Heat must be kept in or out of a 7 L bath that runs from -40 to 200 °C inside a cabinet, and the same part beds the bath on its shelf; 2,500 a year. Positions are from the cabinet's rear face, its centreline and the bench: the tank is 332 x 172 mm outside, centred 227 mm forward, with its underside at 344 mm, the deck's underside is at 498.8 mm and the shelf at 280 mm. A 9.5 mm drain tube runs from 120 mm forward to a 22 mm drain body, which reaches from 39 mm forward out through the rear at 299 mm, two 9.5 mm coil legs go down at 230 mm, ±11 mm, one into a crosswise 35 x 100 mm refrigerant accumulator at 311 mm, whose 9.5 mm outlet goes down at 230, -85 mm, and a cable whose plug needs 21 mm rises at 34, -68 mm; the frames leave 23.2 to 421.5 mm free, and the side walls' folded edges are 240 mm apart.

Cut slabs would leave gaps round the drain, the accumulator and the coil's legs. I therefore foam the block in place round the welded bath, in a shut fixture, from rigid closed-cell polyisocyanurate of a 200 °C grade, which has nothing to spare above the hottest bath.

The block fills the room there is: 392 x 238 mm at the top, 1 mm clear of the side walls' edges. Its sides lean by 0.6° so that the fixture draws off. This leaves about 32 mm of foam beside the tank, 24 mm in front and 64 mm below, where drain and accumulator lie.

One rear corner is cut back over the full height for the cable. Even at its narrow top the recess clears the 21 mm plug, and it leaves about 15 mm of foam behind the tank.

With 0.20 m² of wall and floor, 0.03 W/mK and a typical 30 mm, the loss at 200 °C in a 20 °C room is 0.03 x 0.20 x 180 / 0.03 = 36 W.

CAD program (build123d, mm):

```python
"""Insulation."""

from build123d import *

DECK_Z = 500
SKIN_T = 1.2
UNDER_DECK = DECK_Z - SKIN_T
INNER_W = 238
SHELF_Z = 280
CABLE_AT = (34, -68)
TANK_X, TANK, TANK_R, TANK_FLOOR, TANK_T = 227, (330, 170), 35, 345, 1
TANK_FILLET, TANK_LIP, TANK_FLANGE, FOAM_X = 15, 6, 16, (26, 418)
DRAIN_X = 120
DRAIN_Z = 299
DRAIN_D = 22
DRAIN_L = 44
DRAIN_SOCKET = 6
DRAIN = Plane((-5, 0, DRAIN_Z), x_dir=(0, 0, -1), z_dir=(-1, 0, 0))
COIL_TUBE = (9.5, 0.7, 20)
SOCKET = 8
EVAPORATOR_END = 245
LEG_Y = 11
EVAPORATOR_LEG_X = 230
ACCUMULATOR, ACCUMULATOR_Z, ACCUMULATOR_INLET, SUCTION_Y = (35, 100), 311, 327, -85
COLD_ENDS = [(EVAPORATOR_LEG_X, y) for y in (LEG_Y, SUCTION_Y)]
CUT, KEEP, CENTRE = Mode.SUBTRACT, Mode.INTERSECT, [(0, 0)]


def level(z):
    return Plane.XY.offset(z)


def along(y):
    return Plane.XZ.offset(-y)


def rods(plane, d, spots, length, taper=0, mode=Mode.ADD):
    with BuildSketch(plane) as sketch, Locations(*spots):
        Circle(d / 2)
    extrude(sketch.sketch, length, taper=taper, mode=mode)


def pads(plane, size, spots, length, r=0, taper=0, mode=Mode.ADD):
    """Rectangles with corner radius r; half their width makes slots or circles of them."""
    with BuildSketch(plane) as sketch, Locations(*spots):
        if not r:
            Rectangle(*size)
        elif r < min(size) / 2:
            RectangleRounded(*size, r)
        elif size[0] == size[1]:
            Circle(r)
        else:
            SlotOverall(max(size), min(size), rotation=90 * (size[1] > size[0]))
    extrude(sketch.sketch, length, taper=taper, mode=mode)


def bent(corners, radius):
    with BuildLine() as path:
        FilletPolyline(*corners, radius=radius)
    return path.wire()


def tube(path, d, wall=0):
    with BuildPart() as part:
        with BuildSketch(Plane(path @ 0, z_dir=path % 0)):
            Circle(d / 2)
            if wall:
                Circle(d / 2 - wall, mode=CUT)
        sweep(path=path)
    return part.part


def tank_plan(z, grow, height, mode=Mode.ADD):
    pads(level(z), (TANK[0] + 2 * grow, TANK[1] + 2 * grow), [(TANK_X, 0)], height, TANK_R + grow, mode=mode)


def tank_form(grow):
    """The tank's inside, grown by a wall, under a slab that covers the flange."""
    with BuildPart() as part:
        tank_plan(TANK_FLOOR - grow, grow, DECK_Z - TANK_FLOOR)
        fillet(part.edges().group_by(Axis.Z)[0], TANK_FILLET + grow)
        tank_plan(UNDER_DECK - grow, 150, 30)
        fillet(part.faces().filter_by(Plane.XY).sort_by(Axis.Z)[1].inner_wires()[0].edges(), TANK_LIP - grow)
    return part.part


TANK_HOLES = [(DRAIN_X, 0), (EVAPORATOR_LEG_X, -LEG_Y), (EVAPORATOR_LEG_X, LEG_Y)]


def insulation_body():
    depth = SHELF_Z - UNDER_DECK
    with BuildPart() as part:
        pads(level(UNDER_DECK), (FOAM_X[1] - FOAM_X[0], INNER_W), [(sum(FOAM_X) / 2, 0)], depth, 8, 0.6)
        pads(level(SHELF_Z), (60, 90), [(CABLE_AT[0] - 17, CABLE_AT[1] - 30)], -depth, 8, 0.6, CUT)  # room for the cable
    return part.part


def foamed_in():
    """The outside of all that stands in the foam."""
    with BuildPart() as part:
        add(tank_form(TANK_T))
        tank_plan(0, TANK_FLANGE, UNDER_DECK, KEEP)
        add([tube(drain_path(), COIL_TUBE[0]), accumulator_body()])
        rods(DRAIN, DRAIN_D, CENTRE, -DRAIN_L)
        for at, z in zip(TANK_HOLES[1:], (ACCUMULATOR_INLET, EVAPORATOR_END)):
            rods(level(z), COIL_TUBE[0], [at], TANK_FLOOR - z)
    return part.part


def drain_path():
    return bent([(DRAIN_X, 0, TANK_FLOOR), (DRAIN_X, 0, DRAIN_Z), DRAIN.offset(DRAIN_SOCKET - DRAIN_L).origin], COIL_TUBE[2])


def accumulator_body():
    (d, length), x = ACCUMULATOR, EVAPORATOR_LEG_X
    with BuildPart() as part:
        rods(along((SUCTION_Y - LEG_Y + length) / 2), d, [(x, ACCUMULATOR_Z)], length)
        fillet(part.edges().filter_by(GeomType.CIRCLE), 5)
        rods(level(ACCUMULATOR_Z), COIL_TUBE[0] + 2, [(x, -LEG_Y)], ACCUMULATOR_INLET + SOCKET - ACCUMULATOR_Z)
        rods(level(ACCUMULATOR_Z), COIL_TUBE[0], COLD_ENDS[1:], EVAPORATOR_END - ACCUMULATOR_Z)
    return part.part


with BuildPart() as part:
    add(insulation_body())
    add(foamed_in(), mode=CUT)

result = part.part
```
